Under a mower's belt guard, the clutch, a jockey and a second belt still run open. This strip forms the floor and ends of a lower enclosure. Sizes in mm: x rearward, y to the right, z up.

- Upper guard, outer radius 97 about (x -150, z 492) and 88 about (372, 370); its rim ends at (-245, 474) in front and (454, 338) at the rear, and the strip must lap the rim's outside at both ends.
- Side sheets, 1.5 thick, outer faces at y = 123.5 and 263.
- Support: a tube's top at z = 200, x = -122 to -82, with M6 holes at x = -98, y = 150 and 240.
- The jockey, at x = 185, can come down to z = 223.
- A 5 mm clutch lead enters from the rear at y = 212, through a grommet for a 20 hole.
- Water must drain; openings follow ISO 13857.
- No load but a hand or boot. 150 a year.

One strip of 1.5 mm DC01, laser-cut and folded twice, makes floor, front and rear without a seam. It is 139.5 mm wide, to the outer faces of both side sheets.

The floor lies on the support tube at z = 200, which leaves 21 mm under the jockey at its lowest. The folds are at x = -110 and 400. From there each wall rises straight to touch the upper guard's curve: the front one leans forward at 63° to the floor, the rear one back at 68°. Both run on past the touching point, with 0.5 mm of play there, so the guard drops in from above. At the rear 28 mm of this laps the guard's rim by 26 mm. In front the rim ends higher up: 28 mm would reach only 0.3 mm past its edge, which is no lap, so the front wall runs on 45 mm, for a lap of 17 mm. It stands 4.5 mm off the rim's edge; ISO 13857 asks 10 mm behind such a gap, and the pulley in the guard stays 12 mm from that edge. Water that runs down the guard gets in behind this lap, and must drain.

Three slots, 8 × 90 mm, let it out. ISO 13857 asks 20 mm behind such a slot, and the jockey stays farther off. Two 6.6 mm holes take the foot screws. The lead's hole sits 50 mm up the rear wall.

The part in CadQuery (millimetres):

```python
"""Pan band."""

import math
import cadquery as cq

CLEAR = {4: 4.5, 5: 5.5, 6: 6.6, 8: 9, 10: 11, 12: 13.5}  # clearance holes, ISO 273
FOLD_PLAY = 0.5
FRONT_TUBE, FRONT_TUBE_Z = 40, 180
PIVOT = (-150, 492)  # the centre of the upper guard's front curve
CRANK = (372, 370)
COIL_SPAN = (204, 220)
GUARD_T = 1.5
GUARD_R = 97
GUARD_END_R = 88
GUARD_IN = 125
GUARD_OUT = 263
PAN_CORNERS = (-110, 400)
PAN_LAPS = (45, 28)  # how far the front and the rear wall run on past their touching points; in front the guard's rim ends higher up
PAN_FEET = [(-98, 150), (-98, 240)]
PAN_DRAINS = (-40, 150, 320)
PAN_DRAIN = (8, 90)
CLUTCH_WAY = 50
GUARD_GROMMET = (20, 10, GUARD_T, 24, 2.2)


def polar(r, angle, at=(0, 0)):
    return (at[0] + r * math.cos(math.radians(angle)), at[1] + r * math.sin(math.radians(angle)))


def bearing_of(a, b):
    return math.degrees(math.atan2(b[1] - a[1], b[0] - a[0]))


def folded(points, t):
    """The outline of a folded sheet with sharp corners. The points run along one face, and the metal lies to their left."""
    ways = [bearing_of(a, b) for a, b in zip(points, points[1:])]
    turns = [(b - a + 180) % 360 - 180 for a, b in zip(ways, ways[1:])]
    other = [polar(t / math.cos(math.radians(turn / 2)), way + 90 + turn / 2, p) for p, way, turn in zip(points, [ways[0], *ways], [0, *turns, 0])]
    return points + other[::-1]


def touch(point, at, r, way):
    """Where a line from the point touches a circle; way is 1 if the circle then lies to the line's left."""
    return polar(r, bearing_of(at, point) + way * math.degrees(math.acos(r / math.dist(at, point))), at)


PAN_Z, PAN_IN = FRONT_TUBE_Z + FRONT_TUBE / 2, GUARD_IN - GUARD_T
PAN_FLOOR = [(x, PAN_Z) for x in PAN_CORNERS]
PAN_TOUCHES = [touch(PAN_FLOOR[0], PIVOT, GUARD_R + FOLD_PLAY + GUARD_T, -1), touch(PAN_FLOOR[1], CRANK, GUARD_END_R + FOLD_PLAY + GUARD_T, 1)]
PAN_RISES = [bearing_of(corner, end) for corner, end in zip(PAN_FLOOR, PAN_TOUCHES)]
COIL_Y = sum(COIL_SPAN) / 2

# the clutch grommet's place on the inner face of the rear wall
grommet_x, grommet_z = polar(GUARD_T, PAN_RISES[1] + 90, polar(CLUTCH_WAY, PAN_RISES[1], PAN_FLOOR[1]))
normal_x, normal_z = polar(1, PAN_RISES[1] + 90)
CLUTCH_GROMMET = cq.Plane(origin=(grommet_x, COIL_Y, grommet_z), xDir=(0, 1, 0), normal=(normal_x, 0, normal_z))

front, rear = (polar(lap, rise, end) for lap, rise, end in zip(PAN_LAPS, PAN_RISES, PAN_TOUCHES))
strip = (
    cq.Workplane("XZ", origin=(0, GUARD_OUT, 0))
    .polyline(folded([front, *PAN_FLOOR, rear], GUARD_T))
    .close()
    .extrude(GUARD_OUT - PAN_IN)
)

# the folds, inside and outside
strip = strip.edges("|Y").filter(lambda e: abs(e.Center().z - PAN_Z - GUARD_T) < 0.1).fillet(GUARD_T)
strip = strip.edges("|Y").filter(lambda e: abs(e.Center().z - PAN_Z) < 0.1).fillet(2 * GUARD_T)

# feet and drains in the floor
strip = (
    strip.copyWorkplane(cq.Workplane("XY", origin=(0, 0, PAN_Z)))
    .pushPoints(PAN_FEET)
    .circle(CLEAR[6] / 2)
    .cutBlind(GUARD_T)
    .pushPoints([(x, (PAN_IN + GUARD_OUT) / 2) for x in PAN_DRAINS])
    .slot2D(PAN_DRAIN[1], PAN_DRAIN[0], 90)
    .cutBlind(GUARD_T)
)

strip = strip.copyWorkplane(cq.Workplane(CLUTCH_GROMMET)).circle(GUARD_GROMMET[0] / 2).cutBlind(-2 * GUARD_T)

result = strip
```
